Carbon brushes wear out before the saw does, so the user changes them on site with a screwdriver. This part closes the brush's shaft from outside. It also clamps the brush's contact plate, which carries 6.8 A at 230 V.

Datum is the outer face of the contact plate, with outward positive.

- The plate is brass, 14 mm across and 0.5 mm thick. It must be pressed flat on the end of a brass tube, 11 x 7 mm outside, that brings the current. A spring also pushes on the plate from behind, with about 3 N.
- The holder round it has an M16 x 1 internal thread that runs from below the plate out to the holder's rim at +5.5 mm. Nothing should stand out past that rim.

No live metal may be reachable from outside. The place is hot from the brushes and full of stone and carbon dust. With two in each saw, we need 120,000 a year.

The cap is a screw, a clamp and an insulator in one, next to a hot brush. Bakelite suits all three: it insulates, and as a thermoset it does not soften and let go of the contact plate. It is compression moulded.

The form is a plain threaded disc, M16 x 1 and 5 mm thick. Its flat inner face covers the whole 14 mm plate and presses it onto the brass tube. Screwed home, the cap lies 0.5 mm below the holder's rim, so it is not knocked in use.

The screwdriver slot is 11 mm long, 2 mm deep and 1.75 mm wide at its mouth, narrowing to 1.54 mm at its floor. Under it remain 3 mm of bakelite, so the blade of the screwdriver cannot reach the live plate. The slot stops about 1.9 mm short of the thread's root at each end, which leaves the thread whole and keeps a brittle material free of open notches. Its sides have 3° of draft to leave the mould. The outer edge has a 0.5 mm chamfer.

CAD program (CadQuery, mm):

```python
"""Brush cap."""

from math import radians, tan
import cadquery as cq

CAP_H = 5.5
CAP_D = 16


def block(length, width, z0, z1, draft):
    """length x width at z0, narrowing toward z1."""
    less = abs(z1 - z0) * tan(radians(draft))
    return (
        cq.Workplane("XY", origin=(0, 0, z0))
        .rect(length, width)
        .workplane(offset=z1 - z0)
        .rect(length - 2 * less, width - 2 * less)
        .loft(ruled=True)
    )


result = (
    cq.Workplane("XY")
    .circle(CAP_D / 2)
    .extrude(CAP_H - 0.5)  # M16 x 1
    .faces(">Z")
    .edges()
    .chamfer(0.5)
    .cut(block(11, 1.8, CAP_H, CAP_H - 2.5, 3))
)
```
